In a telepresence robot, this part carries the mast, holds two 2.4 kg batteries down and is the deck for a computer and two fuse holders; 200 are needed a year. Measured from the drive axle's line and the chassis plate's top, the plate has M4 threads 51 mm ahead and 183 mm behind, 22 mm to each side. The batteries reach from 12.5 to 148.5 mm behind and 73 mm up, and the gearmotors from 11.5 mm behind to 25.5 mm ahead and 41.5 mm up, with leads that leave forward. The mast's socket stands 145.5 mm behind and 86.5 mm up, leans back 27.5 degrees, and has a 19.7 mm spigot, 3 mm long, with a flat 8.5 mm ahead of its axis. It brings 20 N m. The computer's M2.5 holes are 58 x 49 mm apart, centred 10 mm behind; the fuse holders' M3 holes lie 80 and 112 mm behind, 22 mm to each side.

One bridge can do all three jobs if it spans batteries and motors together. I laser-cut it from 4 mm S235 and give it five bends: two feet, two legs, a level deck and a sloping seat square to the mast. That needs no tooling of its own.

The strip is 70 mm wide. Across the spigot's hole 50 mm is left, so even if one side of the seat took all 20 N m, the stress would be 20,000/(50 x 4²/6) = 150 MPa, under the 235 MPa yield. The hole has a flat, so the socket can only go in facing the right way before it is welded.

The deck's underside is 18.5 mm above the batteries, which leaves room for foam to press them down. The front leg stands 4.5 mm ahead of the gearmotors, and a 40 x 24 mm window in it lets the motor leads through. The threads for computer and fuses are tapped straight into the deck.

The part in FreeCAD (millimetres):

```python
"""Mast frame. Carries the mast on its sloping seat, holds the batteries down and is the deck for computer and fuses.
X is forward, Y left, Z up; the origin lies on the floor under the middle of the drive axle, 57 below the chassis plate's top."""

import math

import FreeCAD as App
import Part
from FreeCAD import Vector

RIM_Z = 57
PLATE_T = 4
SEAT = Vector(-145.5, 0, 143.5)
FOOT_LEAN = -27.5
SLEEVE_PILOT = 20
SLEEVE_FLAT = 8.5
FRAME_W, FRAME_SEAT, FRAME_LEG_X, FRAME_FEET = 70, (-23, 19), 32, (-192, 60)
FRAME_SCREWS = [(x, y) for x in (FRAME_FEET[0] + 9, FRAME_FEET[1] - 9) for y in (-22, 22)]
FRAME_WINDOW, FRAME_WINDOW_Z = (40, 24), 108
COMPUTER_X = -10
COMPUTER_HOLES = [(x, y) for x in (-29, 29) for y in (-24.5, 24.5)]  # Raspberry Pi pattern 58 x 49
FUSE_XS, FUSE_SCREW_Y = (-80, -112), 22
CLEAR = {2.5: 2.9, 3: 3.4, 3.5: 4, 4: 4.5, 5: 5.5, 8: 8.5}


def lean(at, angle):
    """A frame at a point, its Z leaning forward by the angle."""
    return App.Placement(at, App.Rotation(Vector(0, 1, 0), angle))


def spot(place, x=0, y=0, z=0):
    return place.multVec(Vector(x, y, z))


SLEEVE_AT = lean(SEAT, FOOT_LEAN)
SEAT_ENDS = [spot(SLEEVE_AT, x, 0, -PLATE_T / 2) for x in FRAME_SEAT]
DECK_Z = SEAT_ENDS[1].z + PLATE_T / 2
SIDES = (-1, 1)  # right, left
FUSE_SCREWS = [(x, s * FUSE_SCREW_Y) for x in FUSE_XS for s in SIDES]
DECK_THREADS = [((COMPUTER_X + x, y), 2.5) for x, y in COMPUTER_HOLES] + [(xy, 3) for xy in FUSE_SCREWS]


def folded(points, thickness, radius):
    """The section of a bent strip, from the corners of its middle line and its inside radius."""
    points = [Vector(x, 0, z) for x, z in points]
    bend = radius + thickness / 2
    ways = [(b - a).normalize() for a, b in zip(points, points[1:])]
    normals = [way.cross(Vector(0, 1, 0)) for way in ways]
    sides, starts, ends = [], [], []
    for offset in (thickness / 2, -thickness / 2):
        edges = []
        last = points[0] + normals[0] * offset
        starts.append(last)
        for i, corner in enumerate(points[1:-1]):
            setback = bend * math.tan(ways[i].getAngle(ways[i + 1]) / 2)
            turn = 1 if ways[i + 1].dot(normals[i]) > 0 else -1
            begin = corner - ways[i] * setback
            centre = begin + normals[i] * (bend * turn)
            middle = (normals[i] + normals[i + 1]).normalize()
            a = begin + normals[i] * offset
            m = centre + middle * (offset - bend * turn)
            b = corner + ways[i + 1] * setback + normals[i + 1] * offset
            edges += [Part.LineSegment(last, a).toShape(), Part.Arc(a, m, b).toShape()]
            last = b
        end = points[-1] + normals[-1] * offset
        edges.append(Part.LineSegment(last, end).toShape())
        ends.append(end)
        sides.append(edges)
    caps = [Part.LineSegment(*pair).toShape() for pair in (ends, starts)]
    return Part.Face(Part.Wire(sides[0] + [caps[0]] + sides[1][::-1] + [caps[1]]))


(rear, front), foot = SEAT_ENDS, RIM_Z + PLATE_T / 2
section = folded([(FRAME_FEET[0], foot), (rear.x, foot), (rear.x, rear.z), (front.x, front.z), (FRAME_LEG_X, front.z), (FRAME_LEG_X, foot), (FRAME_FEET[1], foot)], PLATE_T, PLATE_T)
frame = section.translated(Vector(0, -FRAME_W / 2, 0)).extrude(Vector(0, FRAME_W, 0))

# cutters run 1 past the plate on both sides
depth = PLATE_T + 2
pilot = Part.makeCylinder(SLEEVE_PILOT / 2, depth, Vector(0, 0, -PLATE_T - 1))
flat = Part.makeBox(SLEEVE_PILOT, SLEEVE_PILOT, depth, Vector(SLEEVE_FLAT + 0.15, -SLEEVE_PILOT / 2, -PLATE_T - 1))
cutters = [pilot.cut(flat).transformed(SLEEVE_AT.toMatrix())]

for x, y in FRAME_SCREWS:
    cutters.append(Part.makeCylinder(CLEAR[4] / 2, depth, Vector(x, y, RIM_Z - 1)))
for (x, y), d in DECK_THREADS:
    cutters.append(Part.makeCylinder(d / 2, depth, Vector(x, y, DECK_Z - PLATE_T - 1)))

window = Part.makeBox(2 * PLATE_T, *FRAME_WINDOW, Vector(FRAME_LEG_X - PLATE_T, -FRAME_WINDOW[0] / 2, FRAME_WINDOW_Z - FRAME_WINDOW[1] / 2))
cutters.append(window.makeFillet(6, [e for e in window.Edges if e.BoundBox.XLength > PLATE_T]))

result = frame.cut(cutters)
Part.show(result)
```
